- Joins a welding torch's copper neck to its power socket, and brings the neck back to the same angle after each change.
- Inside: the neck's end, 15.875 mm in diameter, reaches through the full 30 mm. It is joined for good.
- Outside: a brass socket 30 mm deep, 20.06 mm in diameter, with a flat 9 mm from its axis.
- Opposite the flat, two M6 set screws press 13 and 22 mm from the socket's floor.
- Must pass 350 A into the neck.
- Warm from the arc; changed by hand in the shop.
- Yearly need: 80.

The joint must conduct, fit closely and keep its angle. Brass turns cleanly, takes silver brazing and matches the socket. The outside is 20 mm with a flat milled 9 mm from the axis. The screws push that flat onto the socket's flat, which squares the neck and makes the contact. The flat is 2 × √(10² − 9²) = 8.7 mm wide and 30 mm long, so 350 A spreads over 260 mm², or 1.3 A/mm².

The bore is 15.975 mm, which leaves 0.05 mm a side for solder to creep into. A small chamfer at the front of the bore holds the solder as it melts, and another on the rear outside edge leads the plug into its socket. The wall is 2 mm all round and 1 mm behind the flat. That is enough, since the copper tube backs it over the whole length.

The model, in CadQuery:

```python
"""Neck plug."""

import cadquery as cq

FLAT = {8: 3, 20: 9, 64: 31}  # drive flats by shaft, from its axis
NECK_PLUG_D = 20
NECK_D = 15.875
NECK_IN = 30


def revolved(profile):
    """A round body from its (diameter, height) corners."""
    return (
        cq.Workplane("XZ")
        .polyline([(d / 2, z) for d, z in profile])
        .close()
        .revolve(360, (0, 0), (0, 1))
    )


hole = NECK_D + 0.1
plug = revolved([
    (hole, 0),
    (NECK_PLUG_D - 1, 0),
    (NECK_PLUG_D, 0.5),
    (NECK_PLUG_D, NECK_IN),
    (hole + 0.6, NECK_IN),
    (hole, NECK_IN - 0.3),
])
flat = (
    cq.Workplane("XY")
    .box(NECK_PLUG_D, 2 * NECK_PLUG_D, NECK_IN, centered=(False, True, False))
    .translate((-FLAT[NECK_PLUG_D] - NECK_PLUG_D, 0, 0))
)

result = plug.cut(flat)
```
